This plate is the middle level of an indoor robot: it stands on four posts, carries 4 kg of electronics and takes the roof's load, at worst 300 N on one upper post. From its centre, in mm rearward and to the right: M6 lower posts at (±149,±182) under 22x5 caps; upper flanges at (±145,-153), (-145,153) and (100,172), each with four M3 on a 25 circle round a 10x6 screw head; M3 rectangles 54x156 at (174,16), 20x138 at (121,30), 106x128 at (-80,20), 16x38 at (0,0), 30x32 at (72,32), 96x61 at (-62,155), 31x66 at (14,155) and (60,155), 14x80 at (-165,0); M3 at (-9,78), (-9,114), (±126±5.5,192.5) and (0|±86,-154±23); passing 3 mm screws at (±97,-198) and (±97,-148); passing M4 at (200,80), (200,125) and (-200,±125); 30 mm grommets at (±66,-84), (-130,104), (23,90), (122,122); and a 47 mm scanner head at (-180,0), looking forward. The shell's inside is 423 square, corners R71.5; 500 a year.

Nearly everything here is a hole in one flat plate, so I laser-cut 6 mm 6061-T6, then drill and tap it in a jig and powder-coat it.

Six millimetres gives each M3 twelve pitches of thread, with no nuts to hold underneath. It also swallows the 6 mm screw heads under the upper flanges, in 11 mm holes.

The hardest case is the post at (100,172), 50 mm from its support. The full 300 N there bends a 60 mm wide strip by 15 N m. Beside the cap's seat only 38 mm of that strip keeps its full thickness: about 66 MPa, well within the alloy's strength.

The outline is 416 mm square with 68 mm corners, 3.5 mm clear of the shell. A 58 mm notch, open to the front edge, leaves 5.5 mm on either side of the scanner's head and nothing in front of it. Milled seats sink the lower posts' caps by 3.5 mm and leave 2.5 mm of plate under them.

One hole departs from the brief: at (-130,104) the grommet's 37 mm flange would overlap the computer's ear by 2.5 mm, and the computer couldn't lie flat. So I cut that hole 3 mm further to the right, at (-130,107), which leaves 0.5 mm between them. The bumper's 2.5 mm lead, which rises at (-130,104), still passes freely through the 24 mm bore.

CAD program (CadQuery, mm):

```python
"""Middle deck."""

import math
import cadquery as cq

SIZE, CORNER = 430, 75
HALF = SIZE / 2
DECK_T = 6
DECK_INSET = 7
CLEAR = {2.5: 2.9, 3: 3.4, 4: 4.5, 6: 6.6}
LOWER_POST_AT = (149, 182)
UPPER_POST_AT = (145, 153)
OFFSET_POST_AT = (100, 172)
FLANGE_PCD = 25
HEAD_HOLE = 11  # the flange's screw head lies in the deck
CAP_SEAT_D = 22.3
CAP_SUNK_DECK = 3.5
WALL = 3.5
SIDE_BRACKET_X = 126
SIDE_BRACKET_SCREW = (19, 5.5)
LUG_INSET = 15
LUG_AT = {1: (80, 125), -1: (-125, 125)}
EAR = 8
HOOD_SCREW_X = 97
HOOD_SCREW_Y = (10, 60)
BOARD_AT = (0, -154)
BOARD_HOLES = (86, 46)
IO_AT = (174, 16)
IO_HOLES = (54, 156)
FUSES = (130, 34, 18)
FUSES_AT = (121, 30)
COMPUTER, COMPUTER_AT = (120, 120, 50), (-80, 20)
IMU, IMU_AT = (30, 30, 14), (0, 0)
ADAPTER, ADAPTER_AT = (24, 44, 16), (72, 32)
SAFETY, SAFETY_AT = (88, 75, 45), (-62, 155)
CONTACTOR, CONTACTOR_AT = (58, 45, 57), ((14, 155), (60, 155))
RESISTOR, RESISTOR_AT = (16, 28, 14), (-9, 96)
GROMMET, GROMMET_AT = (30, 24, 37), ((66, -84), (-66, -84), (-130, 107), (23, 90), (122, 122))  # the third one's flange clears the computer's ear by 0.5
SCANNER_X = -180
SCANNER_NOTCH_W = 58
SCANNER_FOOT_SCREW = ((8, 22), 40)
QUADRANTS = ((1, -1), (-1, -1), (1, 1), (-1, 1))


def corners(x, y):
    return [(sx * x, sy * y) for sx, sy in QUADRANTS]


def grid(size, at=(0, 0)):
    return [(at[0] + x, at[1] + y) for x, y in corners(size[0] / 2, size[1] / 2)]


def circle_of(pcd, count, start=0, at=(0, 0)):
    turns = [math.radians(start + 360 * k / count) for k in range(count)]
    return [(at[0] + pcd / 2 * math.cos(t), at[1] + pcd / 2 * math.sin(t)) for t in turns]


def ears(size, at=(0, 0), turned=False):
    """Holes in the ears of a bought unit; they lie at its ends along x, or along y if it is turned."""
    along, across = size[0] + EAR, size[1] - 14
    return grid((across, along) if turned else (along, across), at)


UPPER_POSTS = [spot for spot in corners(*UPPER_POST_AT) if spot != UPPER_POST_AT]
LUGS = [(end * (HALF - LUG_INSET), y) for end, spots in LUG_AT.items() for y in spots]
SIDE_BRACKET_HOLES = [(SIDE_BRACKET_SCREW[0], side * SIDE_BRACKET_SCREW[1]) for side in (-1, 1)]
SIDE_BRACKET_SCREWS = [(side * SIDE_BRACKET_X + across, HALF - WALL - deep) for side in (-1, 1) for deep, across in SIDE_BRACKET_HOLES]
RESISTOR_HOLES = [(0, side * (RESISTOR[1] + EAR) / 2) for side in (-1, 1)]
UPPER_UNIT_SCREWS = [*grid(IO_HOLES, IO_AT), *ears(FUSES, FUSES_AT, True), *ears(COMPUTER, COMPUTER_AT, True), *ears(IMU, IMU_AT, True), *ears(ADAPTER, ADAPTER_AT, True),
                     *ears(SAFETY, SAFETY_AT), *[p for at in CONTACTOR_AT for p in ears(CONTACTOR, at, True)], *[(RESISTOR_AT[0] + x, RESISTOR_AT[1] + y) for x, y in RESISTOR_HOLES]]
FLANGE_SCREWS = [p for at in UPPER_POSTS for p in circle_of(FLANGE_PCD, 4, 0, at)]
OFFSET_FLANGE_SCREWS = circle_of(FLANGE_PCD, 4, 0, OFFSET_POST_AT)
HOOD_Y = DECK_INSET - HALF
HOOD_HOLES = [(side * HOOD_SCREW_X, y) for side in (-1, 1) for y in HOOD_SCREW_Y]
HOOD_SCREWS = [(x, HOOD_Y + y) for x, y in HOOD_HOLES]
BOARD_MOUNTS = [(x * BOARD_HOLES[0], y * BOARD_HOLES[1] / 2) for x in (-1, 0, 1) for y in (-1, 1)]
BOARD_SCREWS = [(BOARD_AT[0] + x, BOARD_AT[1] + y) for x, y in BOARD_MOUNTS]
SCANNER_PLATE_HOLES = [(x, side * SCANNER_FOOT_SCREW[1]) for x in SCANNER_FOOT_SCREW[0] for side in (-1, 1)]
DECK_TAPS = UPPER_UNIT_SCREWS + SIDE_BRACKET_SCREWS + FLANGE_SCREWS + OFFSET_FLANGE_SCREWS + BOARD_SCREWS + [(SCANNER_X + x, y) for x, y in SCANNER_PLATE_HOLES]


def outline(inset=0):
    """The body's plan, so far inside the shell."""
    return cq.Sketch().rect(SIZE - 2 * inset, SIZE - 2 * inset).vertices().fillet(CORNER - inset).reset()


notch = (
    cq.Workplane("XY")
    .center(SCANNER_X - SCANNER_NOTCH_W / 2, 0)
    .slot2D(2 * SCANNER_NOTCH_W, SCANNER_NOTCH_W)
    .extrude(DECK_T)
)
notch_mouth = cq.selectors.BoxSelector(
    (DECK_INSET - HALF - 1, -SCANNER_NOTCH_W / 2 - 1, 1),
    (DECK_INSET - HALF + 1, SCANNER_NOTCH_W / 2 + 1, DECK_T - 1),
)

deck = (
    cq.Workplane("XY")
    .placeSketch(outline(DECK_INSET))
    .extrude(DECK_T)
    .cut(notch)
    .edges(notch_mouth)
    .fillet(3)
)

deck = (
    deck.faces(">Z")
    .workplane(origin=(0, 0, DECK_T))
    .pushPoints(GROMMET_AT)
    .hole(GROMMET[0])
    .pushPoints([*UPPER_POSTS, OFFSET_POST_AT])
    .hole(HEAD_HOLE)
    .pushPoints(HOOD_SCREWS)
    .hole(CLEAR[3])
    .pushPoints(corners(*LOWER_POST_AT))
    .cboreHole(CLEAR[6], CAP_SEAT_D, CAP_SUNK_DECK)
    .pushPoints(LUGS)
    .hole(CLEAR[4])
    .pushPoints(DECK_TAPS)
    .hole(3)
)

result = deck
```
